Two of these carry a robot's goods cabinet on four posts, so the year's need is 400. Take the underside of the cabinet's floor as height zero and the middle of its length as x zero.

The floor is 1.5 mm sheet. Flanges 20 deep are turned down at its ends, 694.6 apart inside, with a 1.5 bend radius. The sheet wants support almost up to those bends. Each bearer rests on two round posts, 20 in diameter, at x ±115, tapped M8 in their top ends. The cabinet may sit up to 35 above the posts' ends. The screws go in from inside the cabinet, through its floor.

In the worst case, with all goods at one end, the length beyond a post carries 320 N, spread evenly. The space is indoors but may get damp from cleaning.

The load sits mostly beyond the posts: 320 N over 230 mm makes 37 N m at each post. Square steel tube, 30 × 30 × 1.5, takes that easily. Even with both holes taken out of the section it sees about 50 MPa. It is a stock size, so the work is sawing, drilling and zinc plating against the damp.

At 690 long it ends 2.3 short of each flange and stays clear of the bend, so the floor lies flat along its whole length.

A screw clamped through both walls would squeeze the tube together. So the lower wall has a 20.5 hole that lets the post through, and the post bears against the upper wall, which has only a 9 mm hole. The M8 screw then clamps floor, wall and post end as one solid stack. The lower hole also holds the tube in place sideways before any screw is in.

CAD program (FreeCAD, mm):

```python
"""Sill. The posts pass its lower wall and bear on the upper one, whose top is z = 0."""

import FreeCAD as App
import Part
from FreeCAD import Vector

CLEAR = {3: 3.4, 4: 4.5, 5: 5.5, 6: 6.6, 8: 9}
POST_X = 115
POST_D = 20
SILL, SILL_WALL, SILL_L, SILL_SOCKET = 30, 1.5, 690, POST_D + 0.5
BOTH = (1, -1)


def rounded_bar(size, radius):
    bar = Part.makeBox(SILL_L, size, size, Vector(-SILL_L / 2, -size / 2, -SILL / 2 - size / 2))
    return bar.makeFillet(radius, [e for e in bar.Edges if e.BoundBox.XLength > SILL_L / 2])


sill = rounded_bar(SILL, 2 * SILL_WALL).cut(rounded_bar(SILL - 2 * SILL_WALL, SILL_WALL))
for side in BOTH:
    base = Vector(side * POST_X, 0, -SILL - 1)
    sill = sill.cut(Part.makeCylinder(SILL_SOCKET / 2, SILL / 2 + 1, base))
    sill = sill.cut(Part.makeCylinder(CLEAR[8] / 2, SILL + 2, base))

result = sill
Part.show(result)
```
